- Outer half of a telescopic steering shaft. Datum: its open mouth.
- Inside slides a male spline: module 1, 20 degrees, shift 0.4, 22 places with two adjacent teeth left out, 24.8 mm over the tips, with a 0.08 mm plastic film on the flanks. Its 45 mm head lies 82.3 mm from the mouth when shut and 2.3 mm when open, and must be stopped there against a 500 N pull.
- A bow spring in the head, at the missing teeth, needs a flat track 10.6 mm from the axis.
- Far end: enters a welded yoke's collar, 29.92 mm bore, 6 mm deep, with its floor at 179 mm.
- Outside: a bush of 30.4 mm bore and a rubber lip of 29 mm bore are pushed on from the mouth.
- Load: 200 N m, with 115 N m of bending. Lash at most 0.25 degrees.
- 50,000 a year.

The yoke is welded on, so the tube is drawn S355, turned to 30 mm. That gives the bush its running clearance and the collar 0.08 mm of press.

The spline is broached from end to end. A blind one couldn't be broached, and the teeth left under the weld stiffen the wall there. Behind the grooves 2.27 mm remain: 78 MPa of torsion and 90 MPa of bending give about 162 MPa. The grooves stand off the film by 0.01 mm a flank, or 0.11 degrees of lash. A flat land takes the place of the two missing grooves. It is the spring's track and allows only one phase.

At the mouth a 3 mm taper from 27.5 mm opens the rubber lip. Once the shaft is in, four grooves are punched shut over 2 mm from outside. They catch the teeth's ends at full stroke; their strength is to be proved by a pull test.

CAD program (FreeCAD, mm):

```python
"""Tube. From its mouth at z = 0, with lead-ins for the boot's lip and for the film, to the weld, whose wall the teeth stiffen."""

from math import acos, cos, pi, radians, sin, tan

import FreeCAD as App
import Part
from FreeCAD import Vector

TUBE_D, TUBE_L = 30, 179
MODULE, TEETH, SHIFT, PRESSURE_ANGLE = 1, 22, 0.4, 20  # greased sliding spline
FILM = 0.08
FLANK_PLAY = 0.01
MASTER_TEETH = (5, 6)
MASTER_W = 6
MASTER_LAND = 10.6
SPLINE_BORE, LEAD_IN, LEAD_IN_D, EDGE = 21, 3, 27.5, 0.5
MOUTH_STAKE, DENT_R, STAKED_GROOVES = 2, 13, (3, 8, 14, 19)
FLANK_GAP, PITCH_R = FILM + FLANK_PLAY, MODULE * TEETH / 2
TIP_R = PITCH_R + (1 + SHIFT) * MODULE
GROOVE_R = TIP_R + 0.25 * MODULE + FILM
ORIGIN, AXIS = Vector(0, 0, 0), Vector(0, 0, 1)


def flank(inner, outer, gap, count=3):
    """Points on an involute flank of the spline, stood off by gap."""
    involute = lambda angle: tan(angle) - angle
    alpha = radians(PRESSURE_ANGLE)
    half = (pi / 2 + 2 * SHIFT * tan(alpha) + 2 * gap / MODULE / cos(alpha)) / TEETH + involute(alpha)
    radii = [inner + (outer - inner) * k / (count - 1) for k in range(count)]
    angles = {r: half - involute(acos(min(1, PITCH_R * cos(alpha) / r))) for r in radii}
    return [Vector(r * cos(a), r * sin(a), 0) for r, a in angles.items()]


def splined_bore(gap):
    """What the broach takes out. A flat land stands in place of the master teeth's grooves."""
    root, middle, tip = flank(SPLINE_BORE / 2, GROOVE_R, gap)
    root2, middle2, tip2 = [Vector(p.x, -p.y, 0) for p in (root, middle, tip)]
    outline = [
        Part.Arc(root, middle, tip),
        Part.Arc(tip, Vector(GROOVE_R, 0, 0), tip2),
        Part.Arc(tip2, middle2, root2),
        Part.LineSegment(root2, root),
    ]
    tooth = Part.Face(Part.Wire([curve.toShape() for curve in outline])).extrude(Vector(0, 0, TUBE_L))
    broach = Part.makeBox(MASTER_W + 2, MASTER_LAND, TUBE_L, Vector(-(MASTER_W + 2) / 2, 0, 0))
    teeth = [tooth.rotated(ORIGIN, AXIS, 360 * k / TEETH) for k in range(TEETH) if k not in MASTER_TEETH]
    return broach.multiFuse(teeth)


staked = True

r, bore = TUBE_D / 2, SPLINE_BORE / 2
profile = [(bore, EDGE), (bore + EDGE, 0), (LEAD_IN_D / 2, 0), (r, LEAD_IN), (r, TUBE_L - EDGE), (r - EDGE, TUBE_L),
           (bore, TUBE_L), (bore, EDGE)]
tube = Part.Face(Part.makePolygon([Vector(x, 0, z) for x, z in profile])).revolve(ORIGIN, AXIS, 360)
tube = tube.cut(splined_bore(FLANK_GAP))
if staked:  # punches from outside close four grooves at the mouth, so that the shaft can't pull out
    stake = Part.makeBox(DENT_R - PITCH_R, 2.4, MOUTH_STAKE, Vector(PITCH_R, -1.2, 0))
    dent = Part.makeBox(2 * (r - DENT_R), 2, MOUTH_STAKE, Vector(DENT_R, -1, 0))
    for k in STAKED_GROOVES:
        angle = 360 * k / TEETH
        tube = tube.fuse(stake.rotated(ORIGIN, AXIS, angle))
        tube = tube.cut(dent.rotated(ORIGIN, AXIS, angle))

result = tube.removeSplitter()
Part.show(result)
```
